- Encloses a servo motor's brake; carries the fixed rear bearing, resolver and power connector.
- Datum: front joint z = 0, shaft axis, y up, mm.
- Stator at z = 0: cross 96 over 59 wide arms, 82 recess 2 deep, sealed. Its potted winding, 77 across, reaches in to z = 12. M5 x 130 tie screws at (42, -23) and each quarter turn, tips at z = -78.
- Bearing 40 outside, z 46 to 58. The brake is 56 across, z 11 to 47.3, with a 70 flange from z = 39, cut out for the probe; its recess covers the bearing's first 1.3 and must clamp it; three M4 threads in the brake, 61 circle, from 30°.
- Resolver 52.4 across, seated at z = 61; M3 clamp screws on a 59 circle, from 10°.
- Next housing at z = 61: 75 bore, M4 screws at (42.5, 24) and quarter turns.
- Connector base 28 square at z = 21.5, y = 49, M3 22.6 apart; a 15 x 5.5 plug passes.
- Probe 5 across at radius 32.5, 60°; M4 earth screw at radius 31, 106°.
- 130 N radial, 4 N m, IP64.
- 20,000 yearly.

Bearing, brake and resolver hang on one wall at the rear, 4 mm thick, with a boss reaching forward round the bearing. The boss stops at z = 47.5. The brake's recess reaches only to 47.3, so 0.2 mm stays open and the brake screws clamp the bearing ring, not the boss.

Behind the wall a disc stands 3 mm proud. Its outside, 74.96 mm, centres the next housing and its 52.42 mm bore takes the resolver.

It is die-cast in A380, turned from both ends and milled. The tie holes are cored from both sides and meet at z = 30, so no long drilling is needed. Their heads sit in notches 9 mm deep, below the rear joint.

The connector pad is milled at 49 mm, with a 19 mm way for the plug. Its M3 threads are blind, with ribs under them, so no water gets in past a screw.

The part in build123d (millimetres):

```python
"""Rear housing."""

import functools
import math
from build123d import *

FRAME = 96
ARM = 59
HOLLOW_R = 7
EDGE_R = 2
REAR_AT = 87
RESOLVER_HOUSING_AT = 148
REAR_L = RESOLVER_HOUSING_AT - REAR_AT
DRAFT = 0.6  # outside
CORE_DRAFT = 1.3
PIN_DRAFT = 1
STOCK = 0.5  # on machined faces
CAST_R = 1  # inside corners
ROOM_R = 39.3  # room for the end turns, with a lobe into each arm
LOBE_TOP, LOBE_NARROW, LOBE_WIDE, LOBE_SLANT = 42.7, 12.5, 24.2, 30
LOBE_R, LOBE_BLEND = 3, 8
REGISTER_D = 82
SPIGOT_PLAY, SPIGOT_L = 0.04, 1.8
LEAD_IN = 0.4
EDGE_BREAK = 0.3  # on the cut edges that a hand meets
GROOVE_W = 2
GROOVE_DEEP = 1.15
GROOVE_OFF = 2.8
FLANGE_D = 120
TIE_AT = (42, -23)
TIE_HOLE = 5.5
TIE_NOTCH = (37.5, 15.5, 7, 9)  # floor, side, corner radius, length
HOUSING_SCREW_AT = (42.5, 24)
CORED_D = 6.8  # mouth of the cored holes in the corners
M4_HOLE = 4.5
PITCH = {3: 0.5, 4: 0.7, 5: 0.8, 6: 1}
M4_TAP, M4_DRILL = 8.4, 10.6
M3_TAP, M3_DRILL = 4.8, 5.6  # blind, so that no water gets in under a connector
REAR_BEARING, REAR_BEARING_AT = (17, 40, 12, 24.4), 133  # 6203-2RZ C3
REAR_BEARING_END = REAR_BEARING_AT + REAR_BEARING[2]
SEAT_PLAY = 0.02  # H7 bores
WALL_T = 4
BOSS_D, SHOULDER_D = 48, 34
SCREW_BOSS_D, SCREW_BOSS_L = 9, 14
DISC_D, DISC_L = 75, 3  # centres the resolver housing
WINDOW_D, WINDOW_AT = 6.8, (32.5, 60)  # for the temperature probe: radius, angle
EARTH_AT = (31, 106)
BRAKE_PCD = 61
BRAKE_FIRST = 30
BRAKE_PILOT, BRAKE_DRAW = 1.3, 0.2  # it is centred on the rear bearing, and stands off the boss so that it clamps the ring
RESOLVER_D = 52.4
CLAMP_R = 29.5
CLAMP_FIRST = 10
PAD_TOP = 49
PAD_CAST = 49.7
POWER_PAD_W = 52
POWER_AT = (108.5, 0)
BASE_W = 28
BASE_PITCH = 22.6
GASKET_SEAT_D = 24
GASKET_DEEP = 1.2
SCREW_RIB_AT, SCREW_RIB_D = 43.8, 7  # under the blind threads
WAY_D = 19
WAY_L = 14
LOW = (Align.CENTER, Align.CENTER, Align.MIN)


def polar(radius, angle):
    return radius * math.cos(math.radians(angle)), radius * math.sin(math.radians(angle))


def spun(point, angle):
    """The point turned about the origin."""
    c, s = polar(1, angle)
    return (point[0] * c - point[1] * s, point[0] * s + point[1] * c, *point[2:])


def pinwheel(point):
    """The same place in each of the four arms."""
    return [spun(point, 90 * k) for k in range(4)]


def thirds(radius, first):
    return [polar(radius, first + 120 * k) for k in range(3)]


def rounded_polygon(corners):
    """A sketch through corners (x, y, radius)."""
    with BuildSketch() as shape:
        Polygon(*[c[:2] for c in corners], align=None)
        for radius in sorted({c[2] for c in corners} - {0}):
            fillet([v for v in shape.vertices() if any(c[2] == radius and math.dist((v.X, v.Y), c[:2]) < 1e-4 for c in corners)], radius)
    return shape.sketch


def half_section(points):
    """A sketch through (radius, z), to be revolved about z."""
    with BuildSketch(Plane.XZ) as shape:
        Polygon(*points, align=None)
    return shape.sketch


def drafted(sketch, start, end, angle, tip=0):
    """A prism from z = start to z = end that narrows by the draft angle; tip rounds its far edge."""
    with BuildPart() as prism:
        extrude(sketch, amount=abs(end - start), dir=(0, 0, 1), taper=angle)
        if tip:
            fillet(prism.edges().group_by(Axis.Z)[-1], tip)
    return Pos(0, 0, start) * (prism.part if end > start else prism.part.mirror(Plane.XY))


def cone(d, start, end, angle=CORE_DRAFT, tip=0):
    """A drafted boss or core pin, d across at z = start."""
    with BuildSketch() as disc:
        Circle(d / 2)
    return drafted(disc.sketch, start, end, angle, tip)


def roots(part, reach, z):
    """The edges round the foot of a boss that stands on the floor at z."""
    return [edge for edge in part.edges() if all(abs(p.Z - z) < 1e-4 and math.hypot(p.X, p.Y) < reach + 0.1 for p in (edge @ 0, edge @ 0.5, edge @ 1))]


def tapped(d, tap, drill):
    """A blind tapped hole from z = 0 downward, with its tap drill's point."""
    core = (d - PITCH[d]) / 2
    with BuildPart() as hole:
        revolve(half_section([(0, 0), (d / 2, 0), (d / 2, -tap), (core, -tap), (core, -drill), (0, -drill - core * math.tan(math.radians(20)))]), Axis.Z)
    return hole.part


def cross_corners():
    arm = [(FRAME / 2, -ARM / 2, EDGE_R), (FRAME / 2, ARM / 2, EDGE_R), (ARM / 2, ARM / 2, HOLLOW_R)]
    return [spun(c, 90 * k) for k in range(4) for c in arm]


def cross():
    return rounded_polygon(cross_corners())


def lobe_side(half, slant, grow):
    """Where the arcs and the line of a lobe's side meet, from its top down to the round of the room."""
    normal, along = Vector(*polar(1, 90 - slant)), Vector(*polar(1, -slant))
    out = normal.dot(Vector(LOBE_TOP, half))
    tip = Vector(LOBE_TOP - LOBE_R, half - LOBE_R * math.tan(math.radians(45 - slant / 2)))
    blend = normal * (out + LOBE_BLEND) + along * math.sqrt((ROOM_R + LOBE_BLEND) ** 2 - (out + LOBE_BLEND) ** 2)
    points = [tip + Vector(LOBE_R + grow, 0), tip + normal * (LOBE_R + grow), blend - normal * (LOBE_BLEND - grow), blend.normalized() * (ROOM_R + grow)]
    return [(p.X, p.Y) for p in points]


def room_path(wide, grow=0):
    """Inside of the castings, anticlockwise, as (x, y, radius of the arc that ends there; 0 for a line).
    Each lobe slants past a screw on one side, and if wide it fills the arm's other corner."""
    slanted = lobe_side(LOBE_NARROW, LOBE_SLANT, grow)
    points = [(x, -y) for x, y in reversed(slanted)] + (lobe_side(LOBE_WIDE, 0, grow) if wide else slanted)
    radii = [ROOM_R + grow, grow - LOBE_BLEND, 0, LOBE_R + grow, 0, LOBE_R + grow, 0, grow - LOBE_BLEND]
    return [spun((*p, r), 90 * k) for k in range(4) for p, r in zip(points, radii)]


def room(wide, grow=0):
    path = room_path(wide, grow)
    with BuildSketch() as shape:
        with BuildLine():
            for start, (x, y, radius) in zip(path[-1:] + path, path):
                if radius:
                    RadiusArc(start[:2], (x, y), -radius)
                else:
                    Line(start[:2], (x, y))
        make_face()
    return shape.sketch


def groove(wide):
    """The O-ring's groove round the room."""
    return room(wide, GROOVE_OFF + GROOVE_W / 2) - room(wide, GROOVE_OFF - GROOVE_W / 2)


def notches(size, screw, face):
    """Room for four screw heads, open to the side and to the rear face."""
    floor, side, radius, length = size
    hand, far = math.copysign(1, screw[1]), FRAME / 2 + 5
    corners = [(floor, hand * side, radius), (far, hand * side, 0), (far, hand * (ARM / 2 + 7), 0), (floor, hand * (ARM / 2 + 7), 0)]
    with BuildPart() as cuts:
        with PolarLocations(0, 4):
            add(drafted(rounded_polygon(corners[:: int(hand)]), face + 1, face - length, PIN_DRAFT))
    return cuts.part


def spigot_cut(way):
    """What the tool takes off a joint face at z = 0 and round its spigot, which points along way."""
    r, far = (REGISTER_D - SPIGOT_PLAY) / 2, FLANGE_D / 2
    points = [(far, 0), (r, 0), (r, SPIGOT_L - LEAD_IN), (r - LEAD_IN, SPIGOT_L), (ROOM_R - 2, SPIGOT_L), (ROOM_R - 2, SPIGOT_L + 1), (far, SPIGOT_L + 1)]
    return half_section([(x, way * z) for x, z in points])


def pad(across, width, length):
    """A raised seat for a connector, as cast."""
    with BuildSketch() as strip:
        with Locations((across, PAD_CAST)):
            Rectangle(width, 4, align=(Align.CENTER, Align.MAX))
    return drafted(strip.sketch, -STOCK, length, DRAFT)


def pad_outline(part):
    """The rim of the pad's milled face."""
    return part.faces().sort_by(Axis.Y)[-1].outer_wire()


def seat_plane(at, start):
    """A connector's seat on the casting that starts at that seam."""
    return Plane((at[1], PAD_TOP, at[0] - start), x_dir=(0, 0, 1), z_dir=(0, 1, 0))


BASE_HOLES = pinwheel((BASE_PITCH / 2, BASE_PITCH / 2))


def screw_ribs(at, floor, end):
    """A rib along the top of the room under each row of a connector's screws."""
    with BuildPart() as ribs:
        with Locations(*[(at[1] + side * BASE_PITCH / 2, SCREW_RIB_AT) for side in (-1, 1)]):
            add(cone(SCREW_RIB_D, floor, end))
    return ribs.part


BOSS_FACE = REAR_BEARING_AT + BRAKE_PILOT + BRAKE_DRAW - REAR_AT  # in the rear housing, from its front face
BOSS_FLOOR = REAR_BEARING_END - REAR_AT
WALL_FACE = REAR_L - WALL_T
DISC_FACE = REAR_L + DISC_L
TIE_SEAT = REAR_L - TIE_NOTCH[3]
TIE_MEET = 30  # where the core pins of the tie holes meet


@functools.cache
def rear_housing_casting():
    back, top = REAR_L + STOCK, BOSS_FACE - STOCK
    with BuildSketch() as boss:
        Circle(BOSS_D / 2 + 0.3)
        with PolarLocations(BRAKE_PCD / 2, 3, BRAKE_FIRST):
            Circle(SCREW_BOSS_D / 2 + 0.3)
            Rectangle(SCREW_BOSS_D, SCREW_BOSS_D + 0.6, align=(Align.MAX, Align.CENTER))
        fillet([v for v in boss.vertices() if abs(math.hypot(v.X, v.Y) - BOSS_D / 2 - 0.3) < 1e-4 and abs(v.Y) > 1], 2 * CAST_R)
    with BuildPart() as casting:
        add(drafted(cross(), -STOCK, back, DRAFT))
        add(pad(POWER_AT[1], POWER_PAD_W, back))
        add(cone(REGISTER_D + 3 * STOCK, -STOCK, -STOCK - SPIGOT_L, 3))
        add(cone(DISC_D + 3 * STOCK, back, DISC_FACE + STOCK, 3))
        add(drafted(room(True), -STOCK - SPIGOT_L, WALL_FACE, CORE_DRAFT, CAST_R), mode=Mode.SUBTRACT)
        add(screw_ribs(POWER_AT, WALL_FACE + 1, POWER_AT[0] - REAR_AT - BASE_W / 2))
        add(drafted(boss.sketch, WALL_FACE, top, CORE_DRAFT))
        fillet(roots(casting, ROOM_R - 4, WALL_FACE), CAST_R)
        with Locations(*pinwheel(HOUSING_SCREW_AT)):
            add(cone(SCREW_BOSS_D + 0.4, WALL_FACE + 1, REAR_L - SCREW_BOSS_L))
        add(cone(REAR_BEARING[1] - 2 * STOCK, top, BOSS_FLOOR - STOCK), mode=Mode.SUBTRACT)
        add(cone(SHOULDER_D - 2 * STOCK, BOSS_FLOOR - STOCK, back), mode=Mode.SUBTRACT)
        add(cone(RESOLVER_D - 2 * STOCK, DISC_FACE + STOCK, back, 3), mode=Mode.SUBTRACT)
        add(notches(TIE_NOTCH, TIE_AT, REAR_L), mode=Mode.SUBTRACT)
        with Locations(*pinwheel(TIE_AT)):
            add(cone(CORED_D, -STOCK, TIE_MEET, PIN_DRAFT), mode=Mode.SUBTRACT)
            add(cone(TIE_HOLE + 0.6, TIE_SEAT, TIE_MEET, 0.75), mode=Mode.SUBTRACT)
        with Locations(*pinwheel(HOUSING_SCREW_AT)):
            add(cone(3, back, REAR_L - M4_TAP, 1.5), mode=Mode.SUBTRACT)
        with Locations(*thirds(BRAKE_PCD / 2, BRAKE_FIRST)):
            add(cone(M4_HOLE - 0.4, top, WALL_FACE + 1, 1.5), mode=Mode.SUBTRACT)
            add(cone(M4_HOLE - 0.4, DISC_FACE + STOCK, WALL_FACE + 1, 2.5), mode=Mode.SUBTRACT)
        with Locations(polar(*WINDOW_AT)):
            add(cone(WINDOW_D - STOCK, WALL_FACE, DISC_FACE + STOCK, 2), mode=Mode.SUBTRACT)
    return casting.part


def connector_seat(at, start):
    """What is milled and drilled for a connector: the face of its pad, the gasket's seat, the way for its leads and four threads."""
    with BuildPart() as cuts:
        with Locations(seat_plane(at, start)):
            Box(2 * FRAME, FRAME, 2, align=LOW)
            Cylinder(GASKET_SEAT_D / 2, GASKET_DEEP, align=(Align.CENTER, Align.CENTER, Align.MAX))
            Cylinder(WAY_D / 2, WAY_L, align=(Align.CENTER, Align.CENTER, Align.MAX))
            with Locations(*BASE_HOLES):
                add(tapped(3, M3_TAP, M3_DRILL))
    return cuts.part


seat, pilot, far = (REAR_BEARING[1] + SEAT_PLAY) / 2, (RESOLVER_D + SEAT_PLAY) / 2, FLANGE_D / 2
disc, reach = (DISC_D - SPIGOT_PLAY) / 2, (BRAKE_PCD + SCREW_BOSS_D) / 2 + 1
with BuildPart() as housing:
    add(rear_housing_casting())
    revolve(spigot_cut(-1), Axis.Z, mode=Mode.SUBTRACT)
    revolve(half_section([(0, BOSS_FACE - 1), (reach, BOSS_FACE - 1), (reach, BOSS_FACE), (seat + LEAD_IN, BOSS_FACE), (seat, BOSS_FACE + LEAD_IN), (seat, BOSS_FLOOR),
                          (SHOULDER_D / 2, BOSS_FLOOR), (SHOULDER_D / 2, REAR_L), (pilot, REAR_L), (pilot, DISC_FACE - LEAD_IN), (pilot + LEAD_IN, DISC_FACE),
                          (disc - LEAD_IN, DISC_FACE), (disc, DISC_FACE - LEAD_IN), (disc, REAR_L), (far, REAR_L), (far, DISC_FACE + 1), (0, DISC_FACE + 1)]), Axis.Z, mode=Mode.SUBTRACT)
    extrude(groove(True), amount=GROOVE_DEEP, dir=(0, 0, 1), mode=Mode.SUBTRACT)
    add(connector_seat(POWER_AT, REAR_AT), mode=Mode.SUBTRACT)
    with Locations(*pinwheel((*HOUSING_SCREW_AT, REAR_L))):
        add(tapped(4, M4_TAP, M4_DRILL), mode=Mode.SUBTRACT)
    with BuildSketch(Plane.XY.offset(BOSS_FACE)):
        with Locations(*thirds(BRAKE_PCD / 2, BRAKE_FIRST)):
            Circle(M4_HOLE / 2)
    extrude(amount=DISC_FACE - BOSS_FACE, mode=Mode.SUBTRACT)
    with BuildSketch(Plane.XY.offset(WALL_FACE)):
        with Locations(*thirds(CLAMP_R, CLAMP_FIRST)):
            Circle(3 / 2)
        with Locations(polar(*EARTH_AT)):
            Circle(4 / 2)
        with Locations(polar(*WINDOW_AT)):
            Circle(WINDOW_D / 2)
    extrude(amount=DISC_FACE - WALL_FACE, mode=Mode.SUBTRACT)
    chamfer(pad_outline(housing).edges(), EDGE_BREAK)

result = housing.part
```
